A hollow shaft in the robot's wrist turns a bevel gear, with a second, thinner shaft running inside it. It does up to 3,000 rpm and carries 31 N m at peak.

Measure backwards from the point where the bevel gears' axes cross. The gear has a 40 mm bore and is pressed on; its hub ends at 61.5 mm, and a shim and a spacer follow, up to 100. Two ball bearings, 40 × 80 × 18 mm, lie at 100 to 118 and 156 to 174. Behind them a keyed coupling sleeve of 39.99 mm bore is pressed on from 174. The next shaft begins at 198 and mustn't be touched.

The inner shaft runs in two bearings, 30 mm outside and 7 wide, at 37 to 44 and 128 to 135. They fit inside this part, need 0.2 mm of float, and must stay free. Between them the inner shaft is 20 mm thick, and behind them its own coupling is 28.5. Keys are 6 mm wide and sink 3.5. Greased, 4,000 a year.

The bearings outside and inside leave a sleeve with a 5 mm wall, so I turn it from C45 tube, 159 mm long, from 37 to 196 mm. That stops 2 mm short of the next shaft.

A collar of 48 mm fills the 38 mm between the two large bearings, so each is pressed up to a shoulder. Either side the outside is ground to 40.02 for bearings, gear and coupling.

The bore is 30.02 mm at both ends and 27 between. The shoulders so left locate the inner bearings, with 0.2 mm of float at the rear one. The extra 0.02 matters in front, where the gear pressed on outside closes the seat a little. The rear bore runs on to the end and clears the 28.5 mm coupling.

The front keyseat ends 1 mm before the inner bearing's seat, so 3 mm of wall remains under it. Under the rear key only 1.5 mm remains. That is the thinnest place, but the key's force there is just 1.5 kN.

The model, in FreeCAD:

```python
"""J5 quill, the hollow shaft. z = 0 is its rear end, 196 mm behind the point where the bevel gears' axes cross; z runs forward, toward the gear."""

import FreeCAD as App
import Part
from FreeCAD import Vector

TIGHT = 0.02  # on the diameter of a bearing's seat
J5_TUBE = (40, 28)
SMALL_HUB = 37  # from the apex of a mitre pair
END_FLOAT = 0.2
KEYS = {40: (6, 3.5, 2.8)}  # width, depth in shaft and hub: DIN 6885, from 40 on smaller for the tubes' thin walls


def seat_size(d):
    """A shaft that takes bearings, m5."""
    return d + (TIGHT if d > 30 else 0.6 * TIGHT)


def contour(steps, side, chamfer=0.5):
    """The (radius, z) corners of the outside (side 1) or the bore (side -1), with every sharp edge chamfered."""
    c, corners = chamfer, [(steps[0][0] / 2 - side * chamfer, 0), (steps[0][0] / 2, chamfer)]
    for (d, z), (following, _) in zip(steps, steps[1:]):
        r, s = d / 2, following / 2
        corners += [(r, z), (s - side * c, z), (s, z + c)] if side * (s - r) > 0 else [(r, z - c), (r - side * c, z), (s, z)]
    d, z = steps[-1]
    return corners + [(d / 2, z - c), (d / 2 - side * c, z)]


def turned(outside, inside):
    """A turned piece along z from 0: (diameter, up to z) steps outside and inside."""
    corners = contour(outside, 1) + contour(inside, -1)[::-1]
    points = [Vector(-r, 0, z) for r, z in corners]
    profile = Part.Face(Part.makePolygon(points + points[:1]))
    return profile.revolve(Vector(0, 0, 0), Vector(0, 0, 1), 360)


def key_body(shaft, middle, length):
    """A round-ended key on the +x side of a shaft along z, or its seat."""
    width, sunk, proud = KEYS[shaft]
    x, r = shaft / 2 - sunk, width / 2
    low, high = middle - length / 2 + r, middle + length / 2 - r
    slot = Part.Wire([
        Part.LineSegment(Vector(x, r, low), Vector(x, r, high)).toShape(),
        Part.Arc(Vector(x, r, high), Vector(x, 0, high + r), Vector(x, -r, high)).toShape(),
        Part.LineSegment(Vector(x, -r, high), Vector(x, -r, low)).toShape(),
        Part.Arc(Vector(x, -r, low), Vector(x, 0, low - r), Vector(x, r, low)).toShape(),
    ])
    return Part.Face(slot).extrude(Vector(sunk + proud - 0.3, 0, 0))


TUBE_KEY = 16
BEARINGS = {"6903": (17, 30, 7), "6208": (40, 80, 18)}
WRIST_BEARING_X = -100
QUILL_COLLAR = (48, 38)
QUILL_BEARINGS = (WRIST_BEARING_X, WRIST_BEARING_X - BEARINGS["6208"][2] - QUILL_COLLAR[1])  # their front faces
QUILL_SEAT = QUILL_BEARINGS[1] - BEARINGS["6208"][2]
QUILL_REAR, STUB_BEARING_X = QUILL_SEAT - 22, -128
QUILL_LENGTH = -SMALL_HUB - QUILL_REAR
SMALL_SEAT = BEARINGS["6903"][1] + TIGHT  # the gear that is pressed on outside it closes it by 0.014

quill = turned(
    [(seat_size(J5_TUBE[0]), QUILL_BEARINGS[1] - QUILL_REAR), (QUILL_COLLAR[0], QUILL_BEARINGS[1] - QUILL_REAR + QUILL_COLLAR[1]), (seat_size(J5_TUBE[0]), QUILL_LENGTH)],
    [(SMALL_SEAT, STUB_BEARING_X - QUILL_REAR + END_FLOAT), (27, QUILL_LENGTH - BEARINGS["6903"][2]), (SMALL_SEAT, QUILL_LENGTH)],
)

# Each key's middle, from the shaft's rear end, and its length.
for key in ((11, TUBE_KEY), (QUILL_LENGTH - 16, TUBE_KEY)):
    quill = quill.cut(key_body(J5_TUBE[0], *key))

result = quill
Part.show(result)
```
